- At a drone's tail, this part holds the battery plug against pushing and pulling, and steadies a capacitor.
- Datum: the line between two 5.5 mm pillars, 38.4 mm apart, at the face of the plate they stand on; y runs to the rear.
- Pillars: only the lowest 13.7 mm is free.
- Circuit board in front of both pillars: its rear edge is at y −4.5, from 2.5 to 4.1 mm above the plate.
- Capacitor: 10 mm thick, lying along y from −2 to 14, its axis 10.2 mm up.
- Plug: 30 wide, 22 long, 14 high, from y 16 to 38, with its underside 3 mm above the plate. Its two pairs of leads run forward, out to 11.3 mm from the centre.
- A cable tie, 3.2 × 1 mm, goes round plug and part at y 21. It lies in a waist round the plug, 3.8 mm wide and 0.6 mm deep.
- A battery strap, 20 × 1.2 mm, crosses on the plate at y 36.
- Load: 40 N by hand, in and out.
- Quantity: 200 a year.

Plugging in pushes the plug forward. Two stops, 3 × 2.5 mm, stand in front of its outer corners, with the leads passing between them. Even if 20 N bears on a stop's top edge, 5 mm above the tongue, the stress is 32 MPa, which PA12 can bear. Pulling out is taken by the tie.

The base is a 3 mm tongue, as wide as the plug. Tie and strap both have to pass beneath it, so its underside has a groove 1.3 mm deep for the tie and a recess 1.5 mm deep for the strap, from y 25 to the tongue's end at y 38. Up to the recess the tongue lies flat on the plate; its last 13 mm, 1.5 mm thick, reach out over the strap, which catches them if they bend down by 0.3 mm.

Two collars, 13.7 mm high and reamed to 5.45 mm, grip the pillars; a 0.8 mm slit lets them go on by hand. A small saddle, hollowed to the capacitor's radius, carries it from below. A mould wouldn't pay at this number, so I print it from nylon powder.

CAD program (FreeCAD, mm):

```python
"""Tail mount."""

import FreeCAD as App
import Part
from FreeCAD import Vector

THIN_NUT_H = 1.5
PLAY = 0.3  # between cut or printed faces and what they pass
LEG_H = 62
BOTTOM_T = 3
STANDOFF_H = 20
ARM_Z = LEG_H + BOTTOM_T
STANDOFF_X = 19.2
TAIL_Y = 44
STACK_Y = (-25, 18.5)
STRAP_Y, STRAP_W, STRAP_T = (-25, 80), 20, 1.2
COLLAR_OD, COLLAR_BORE, COLLAR_H, LEAD_IN = 8, 5.45, STANDOFF_H - PLAY, 0.3  # reamed, to grip a standoff
SLIT = 0.8  # the slit collars spring open under a finger's force
TAIL_MOUNT_H, CRADLE_W, CRADLE_H, PLUG_STOP = 3, 7, 6.5, (3, 2.5, 8)
CRADLE_W = 3 if False else CRADLE_W
LEAD_TIE_Y, TIE_W, TIE_T = 21, 3.2, 1  # behind the tail standoffs
GPS_COLLAR_H = 6
BOARD_T = 1.6
GROMMET_SHORT = 1
POWER_PAD = (7.5, 19)
STACK_Z = ARM_Z + THIN_NUT_H
ESC_Z = STACK_Z + GROMMET_SHORT
CAN_D = 10
CAN_L = 16
CAN_AT = ((13, 8), (4.5, 6))  # two capacitors' places, behind and above their solder pads; this part carries the second
PAD_Z = ESC_Z + BOARD_T + 0.1
PLUG = (30, 22, 14)
PLUG_Y = 60
SIDES = (-1, 1)


def centred_box(length, width, height, x, y):
    """A box that stands on z = 0, centred on x, y."""
    return Part.makeBox(length, width, height, Vector(x - length / 2, y - width / 2, 0))


def standoff_bore(x, slit_at):
    """The bore of a collar that is pushed down over a standoff, with its lead-in and its slit."""
    r = COLLAR_BORE / 2
    lead_in = Part.makeCone(r + LEAD_IN, r, LEAD_IN, Vector(x, 0, 0))
    bore = Part.makeCylinder(r, STANDOFF_H - LEAD_IN, Vector(x, 0, LEAD_IN))
    slit = Part.makeBox(COLLAR_OD / 2 + 0.5, SLIT, STANDOFF_H, Vector(0, -SLIT / 2, 0))
    slit.rotate(Vector(0, 0, 0), Vector(0, 0, 1), slit_at)
    slit.translate(Vector(x, 0, 0))
    return [lead_in, bore, slit]


# On the tail standoffs: it cradles the rear capacitor, and the battery plug is tied on its tongue, which reaches out over the strap
half, stop, end = PLUG[0] / 2, PLUG_Y - TAIL_Y, PLUG_Y + PLUG[1] - TAIL_Y
can_y, can_z = STACK_Y[1] + POWER_PAD[1] + CAN_AT[1][0] - TAIL_Y, PAD_Z + CAN_AT[1][1] - ARM_Z

# right half of the outline: x, y, corner radius
outline = [(STANDOFF_X, -3.5, 0), (STANDOFF_X, 4, 2), (half, 11, 6), (half, end, 1)]
points = [Vector(x, y, 0) for x, y, r in outline] + [Vector(-x, y, 0) for x, y, r in reversed(outline)]
plate = Part.Face(Part.makePolygon(points + points[:1])).extrude(Vector(0, 0, TAIL_MOUNT_H))
for x, y, r in outline:
    if r:
        corners = [e for e in plate.Edges
                   if Vector(abs(e.CenterOfMass.x), e.CenterOfMass.y, e.CenterOfMass.z)
                   .distanceToPoint(Vector(x, y, TAIL_MOUNT_H / 2)) < 1e-3]
        plate = plate.makeFillet(r, corners)

solids = [centred_box(CRADLE_W, CAN_L - 4, CRADLE_H, 0, can_y + CAN_L / 2)]
for side in SIDES:
    solids.append(Part.makeCylinder(COLLAR_OD / 2, COLLAR_H - GPS_COLLAR_H, Vector(side * STANDOFF_X, 0, 0)))
    solids.append(centred_box(*PLUG_STOP, side * (half - PLUG_STOP[0] / 2), stop - PLUG_STOP[1] / 2))
mount = plate.multiFuse(solids).removeSplitter()

for side in SIDES:
    for tool in standoff_bore(side * STANDOFF_X, 90 - side * 90):
        mount = mount.cut(tool)
mount = mount.cut(Part.makeCylinder(CAN_D / 2, CAN_L, Vector(0, can_y, can_z), Vector(0, 1, 0)))
mount = mount.cut(centred_box(2 * STANDOFF_X, TIE_W + 2 * PLAY, TIE_T + PLAY, 0, LEAD_TIE_Y))
mount = mount.cut(centred_box(2 * STANDOFF_X, STRAP_W + 2, STRAP_T + PLAY, 0, STRAP_Y[1] - TAIL_Y))

result = mount.removeSplitter()
Part.show(result)
```
